- Locks the pivot screw on which a small telescope tilts. The screw is threaded into one cheek of the head and sets the tilt friction, so it must not creep as the telescope is swung against 0.75 Nm of friction.
- Datum: the cheek's outer face, a flat 9 mm wide. The screw's M5 end stands 5.2 mm out of it.
- The telescope's underside sweeps past 5.5 mm from the screw's axis.
- Tightened with a small spanner when the friction is set, otherwise left alone.
- The screw's head on the opposite cheek is round, 8.5 mm across with a 6.5 mm waist. The two should look a pair.
- Bare screw ends must not show or scratch.
- Dry rooms, 500 a year.

To hide the screw's end I make a closed nut, turned from C360 rod, polished and lacquered. It is 8.5 mm across, which matches the screw's head, sits inside the 9 mm flat and keeps 1.25 mm away from the telescope's sweep.

The M5 thread is 6 mm deep, with the tapping hole running on to 8 mm. The 5.2 mm of screw therefore can't reach the bottom, and the nut always jams on the cheek.

Two flats, 7 mm apart, take the spanner. They cover only the first 3.5 mm, next to the cheek. Beyond them comes a 6.5 mm waist up to 7.5 mm, then a round head up to 10.5 mm, so from the side it pairs with the screw's head. The waist still leaves 0.75 mm of brass round the thread.

The part in CadQuery (millimetres):

```python
"""Tilt nut. z = 0 is the cheek's outer face, and the nut stands out from it along -z."""

import cadquery as cq

PITCH = {2: 0.4, 3: 0.5, 4: 0.7, 5: 0.8, 12: 1}  # by diameter
TAP_ROOM = 2
EASE = 0.3
TILT_HEAD, TILT_NECK, NUT_FLATS = 8.5, 6.5, 7
TILT_SCREW = 5
TILT_TAP = 6
TILT_STEPS = 3.5, 7.5, 10.5  # collar, neck and head end here

collar, neck, head = TILT_STEPS

groove = (
    cq.Workplane("XY", origin=(0, 0, -neck))
    .circle(TILT_HEAD)
    .circle(TILT_NECK / 2)
    .extrude(neck - collar)
)

flats = (
    cq.Workplane("XY")
    .pushPoints([(0, NUT_FLATS / 2 + 10), (0, -NUT_FLATS / 2 - 10)])
    .rect(40, 20)
    .extrude(-collar)
)

nut = (
    cq.Workplane("XY")
    .circle(TILT_HEAD / 2)
    .extrude(-head)
    .faces("<Z or >Z")
    .edges()
    .chamfer(EASE)
    .cut(groove)
    .cut(flats)
    .faces(">Z")
    .workplane(origin=(0, 0, 0))
    .cboreHole(TILT_SCREW - PITCH[TILT_SCREW], TILT_SCREW, TILT_TAP, TILT_TAP + TAP_ROOM)
)

result = nut
```
